- Part of a transformer's 400 V bushing. It keeps oil in and rain out where the stem leaves the porcelain, and passes the nut's force to the porcelain.
- Datum: the porcelain's top face, on the stem's axis.
- Stem: 42 mm, carrying 1443 A at 50 Hz. Its thread, M42 x 3, starts 20 mm up.
- Seal: an O-ring 41 x 8 in the corner between stem and porcelain, to be squeezed by about a fifth and no further.
- Washer: 66 x 75 mm, 1 mm thick, on the porcelain, whose top is flat out to 75 mm. Only this ring may take the force.
- Nut: 70 mm across flats, 35 mm high, on top of this part. It presses with about 10 kN, to be tested.
- Room: the busbar terminal starts 84 mm up, above the nut.
- Outdoors. 2000 a year.

An O-ring in an open corner needs something to wedge it inward and down at once. A 45° cone in the cap's underside does both.

- **Cone:** it opens to 62 mm. With the 1 mm washer it closes a triangle with 11 mm legs, whose inscribed circle is 11 x (2 - √2) = 6.4 mm. The 8 mm cord is thus squeezed by 19%.
- **Rim, out to 75 mm:** it lands on the washer and ends the squeeze. The nut's further force goes into the porcelain, at 10,000 / 997 mm² = 10 MPa.
- **Height, 27 mm:** the nut's seat comes 28 mm up, 8 mm past the start of the thread, so the nut can always be drawn tight. With the nut on, 21 mm remain below the terminal.
- **Bore, 42.5 mm:** it slips over the thread.

The cap is a closed ring round 1443 A. In mild steel it would heat up; brass is not magnetic, does not rust and turns easily. The upper edge is rounded to R8.

CAD program (CadQuery, mm):

```python
"""LV cap. Its underside is at z = 0, a washer's 1 mm above the porcelain's top face."""

import cadquery as cq

LV_STEM_D = 42
LV_SEAL_SEAT = 11
CAP_GAP, CAP_PLAY = 1, 0.5  # a cap squeezes its seal by a fifth, until its rim lands on a washer
LV_CAP_D = 75
LV_CAP_H = 27
LV_CAP_R = 8


def stem_cap(body, stem, seal_seat):
    """A cap whose cone wedges an O-ring into the corner between the stem and the porcelain's top."""
    return (
        body.faces("<Z")
        .workplane(origin=(0, 0, 0))
        .cskHole(stem + CAP_PLAY, 2 * (stem / 2 + seal_seat - CAP_GAP), 90)
    )


body = cq.Workplane("XY").circle(LV_CAP_D / 2).extrude(LV_CAP_H).faces(">Z").edges().fillet(LV_CAP_R)

result = stem_cap(body, LV_STEM_D, LV_SEAL_SEAT)
```
